This is the fixed part of an optical encoder on the back of a servo motor. It carries the lamp and the sensor board and lets us set the encoder's angle. 6,000 a year.

Heights count from the motor's rear face.

- The face has a 20 H7 hole, 4.3 mm deep to a step, and M3 threads at radius 26, at 120 and 300 degrees. A ring of 68 mm bore surrounds the area.
- A hub 14 mm across turns in the middle, from 2.5 mm up. It carries a glass disc, 33.2 mm across, between 11.5 and 12.5 mm.
- Board: 60 mm across, underside at 14.2 mm. Notches 13 mm wide, from radius 23.2 outward at 120 and 300 degrees, let a driver reach the M3 screws while the angle is set. M2.5 screws at radius 26, at 90, 210 and 330 degrees. Two 2.5 m6 dowels at radius 26, at 0 and 165 degrees, place it.
- Lamp: 4.64 mm across with a 5.4 mm rim 0.5 mm thick, 5 mm long in all, at radius 14.5 and 180 degrees. It shines up through the disc, and its wires leave below.

The angle can be up to 4 degrees out and must be trimmed. Temperatures reach 90 °C.

Posts, pockets and slots on one plate make this a die casting in A380. The underside is then turned, and the holes are drilled, tapped and reamed.

The spigot is 19.98 h6, so the base turns in the 20 H7 hole with only 0.02 to 0.054 mm of play, and trimming the angle hardly moves its centre. The M3 screws pass through two slots, 16 degrees long, which allow 8 degrees each way, twice what is asked.

Five posts reach 14.2 mm: three tapped for the board's screws and two for its dowels. The dowel seats are reamed to 2.48 H7, since the press fit alone holds the pins.

The lamp goes in from below into a boss 8 mm high. Its rim stops at 5 mm, so its lens ends 2 mm under the disc. A channel in the underside leads its wires out. A ring wall of 37 mm bore, 12 mm high, surrounds the space under the disc and clears its edge by 1.9 mm.

The model, in CadQuery:

```python
"""Encoder base."""

import math
import cadquery as cq

STOCK, ROOT_R = 0.5, 0.8  # on cast faces that are turned, and in cast inside corners
M3_CLEAR = 3.4
DOWEL_REAM = 5
DOWEL_DRILL = 6
BASE_D, BASE_FLAT, BASE_T, BASE_BORE, BASE_SPIGOT_D, BASE_SPIGOT_H = 62, 29.5, 3, 16, 20, 2.5
BASE_PLAY = 0.02
BASE_SCREW_CIRCLE, BASE_SLOT_ANGLES, BASE_POST_ANGLE = 52, (120, 300), 90
BASE_SLOT_ARC = 16  # degrees, from end to end of a screw's travel; the commutation can be 4 degrees out either way
ENCODER_PIN_SEAT = 2.48
ENCODER_PIN_PILOT = 2.3
BOARD_DOWEL_ANGLES = (165, 0)
DOWEL_POST_D = 5
BASE_POST_D, BOARD_Z, BOARD_THREAD, BOARD_DRILL = 5.6, 14.2, 6, 8.5
SHROUD_BORE, SHROUD_WALL, SHROUD_H = 37, 2, 12
TRACK_R = 14.5
LAMP_D = 4.7
LAMP_Z = 4.5
LAMP_RIM_D = 5.4
LAMP_BOSS_D = 8
LAMP_BOSS_H = 8
LAMP_ANGLE, CHANNEL_W, CHANNEL_H = 180, 3, 1.4


def slope(degrees):
    return math.tan(math.radians(degrees))


def polar(radius, degrees):
    return radius * math.cos(math.radians(degrees)), radius * math.sin(math.radians(degrees))


def circle_of(diameter, count, start):
    return [polar(diameter / 2, start + 360 * k / count) for k in range(count)]


BOARD_SCREWS = circle_of(BASE_SCREW_CIRCLE, 3, BASE_POST_ANGLE)
BOARD_DOWELS = [polar(BASE_SCREW_CIRCLE / 2, angle) for angle in BOARD_DOWEL_ANGLES]


def turned(points, degrees=360):
    """Revolves corners (radius, z) about z."""
    return cq.Workplane("XZ").polyline(points).close().revolve(degrees, (0, 0, 0), (0, 1, 0))


def placed(shape, points, z):
    """Copies of a shape at these points, at height z."""
    return cq.Workplane("XY", origin=(0, 0, z)).pushPoints(points).eachpoint(lambda loc: shape.moved(loc), True)


def roots(part, *levels):
    """The circles where rings and bosses stand on the faces at these heights."""
    return part.edges("%CIRCLE").filter(
        lambda e: e.IsClosed() and any(math.isclose(e.Center().z, z, abs_tol=1e-5) for z in levels)
    )


def tapped(thread, pitch, depth, bored):
    """The room of a blind tapped hole under z = 0, with its drill's point."""
    core = (thread - pitch) / 2
    return turned([(0, 0), (thread / 2, 0), (thread / 2, -depth), (core, -depth), (core, -bored), (0, -bored - core * slope(20))])


def dowel_seat(reamed, pilot):
    r = pilot / 2
    return turned([
        (0, 0), (reamed / 2, 0), (reamed / 2, -DOWEL_REAM),
        (r, -DOWEL_REAM), (r, -DOWEL_DRILL), (0, -DOWEL_DRILL - r * slope(20)),
    ])


def encoder_base_plate():
    x = math.sqrt((BASE_D / 2) ** 2 - BASE_FLAT**2)
    return (
        cq.Workplane("XY", origin=(0, 0, -STOCK))
        .moveTo(x, -BASE_FLAT)
        .threePointArc((0, BASE_D / 2), (-x, -BASE_FLAT))
        .close()
        .extrude(BASE_T + STOCK, taper=3)
    )


def screw_slot(angle):
    """The room of a drafted slot along the screw circle: a turned middle with half a cone at each end."""
    middle, height = BASE_SCREW_CIRCLE / 2, BASE_T + STOCK
    low = (M3_CLEAR + 0.4) / 2
    high = low - height * slope(4)
    end = cq.Workplane(obj=cq.Solid.makeCone(
        low, high, height, cq.Vector(middle, 0, -STOCK), cq.Vector(0, 0, 1), 180
    ))
    return (
        turned([(middle - low, -STOCK), (middle + low, -STOCK), (middle + high, BASE_T), (middle - high, BASE_T)], BASE_SLOT_ARC)
        .union(end.rotate((0, 0, 0), (0, 0, 1), BASE_SLOT_ARC))
        .union(end.rotate((middle, 0, 0), (middle, 0, 1), 180))
        .rotate((0, 0, 0), (0, 0, 1), angle - BASE_SLOT_ARC / 2)
    )


def encoder_base_casting():
    lamp, shroud = polar(TRACK_R, LAMP_ANGLE), SHROUD_BORE / 2
    screw_post = cq.Solid.makeCone(BASE_POST_D / 2 + 0.5, BASE_POST_D / 2, BOARD_Z - 1)
    dowel_post = cq.Solid.makeCone(DOWEL_POST_D / 2 + 0.5, DOWEL_POST_D / 2, BOARD_Z - 1)
    casting = (
        encoder_base_plate()
        .union(turned([(0, 0), (BASE_SPIGOT_D / 2 + STOCK + 0.2, 0), (BASE_SPIGOT_D / 2 + STOCK, -BASE_SPIGOT_H), (0, -BASE_SPIGOT_H)]))
        .union(turned([(shroud - 0.5, 1), (shroud + SHROUD_WALL + 0.4, 1), (shroud + SHROUD_WALL, SHROUD_H), (shroud, SHROUD_H)]))
        .union(placed(screw_post, BOARD_SCREWS, 1))
        .union(placed(dowel_post, BOARD_DOWELS, 1))
    )
    casting = roots(casting, -STOCK, BASE_T).fillet(ROOT_R)

    boss = cq.Solid.makeCone(LAMP_BOSS_D / 2 + 0.6, LAMP_BOSS_D / 2 + 0.2, LAMP_BOSS_H - 1)
    bore = cq.Solid.makeCone(BASE_BORE / 2 + 0.4, BASE_BORE / 2, BASE_SPIGOT_H + BASE_T)
    casting = casting.union(placed(boss, [lamp], 1)).cut(placed(bore, [(0, 0)], -BASE_SPIGOT_H))

    # Slots to set the commutation, the lamp's pocket and the channel for its wires
    for angle in BASE_SLOT_ANGLES:
        casting = casting.cut(screw_slot(angle))
    pocket = cq.Solid.makeCone(LAMP_RIM_D / 2 + 0.6, LAMP_RIM_D / 2 + 0.2, LAMP_Z + 2 * STOCK)
    channel = (
        cq.Workplane("XY", origin=(0, 0, -STOCK))
        .center(*polar(TRACK_R + BASE_D / 4, LAMP_ANGLE))
        .rect(BASE_D / 2, CHANNEL_W)
        .extrude(CHANNEL_H + STOCK, taper=8)
    )
    return casting.cut(placed(pocket, [lamp], -STOCK)).cut(channel)


spigot = (BASE_SPIGOT_D - BASE_PLAY) / 2
hole = tapped(2.5, 0.45, BOARD_THREAD, BOARD_DRILL)
seat = dowel_seat(ENCODER_PIN_SEAT, ENCODER_PIN_PILOT)
base = (
    encoder_base_casting()
    .cut(turned([(BASE_D, 0), (spigot, 0), (spigot, 0.3 - BASE_SPIGOT_H), (spigot - 0.3, -BASE_SPIGOT_H), (BASE_D, -BASE_SPIGOT_H)]))
    .cut(placed(hole.val(), BOARD_SCREWS, BOARD_Z))
    .cut(placed(seat.val(), BOARD_DOWELS, BOARD_Z))
    .copyWorkplane(cq.Workplane("XY", origin=(0, 0, LAMP_BOSS_H)))
    .pushPoints([polar(TRACK_R, LAMP_ANGLE)])
    .hole(LAMP_D, LAMP_BOSS_H - LAMP_Z)
)

result = base
```
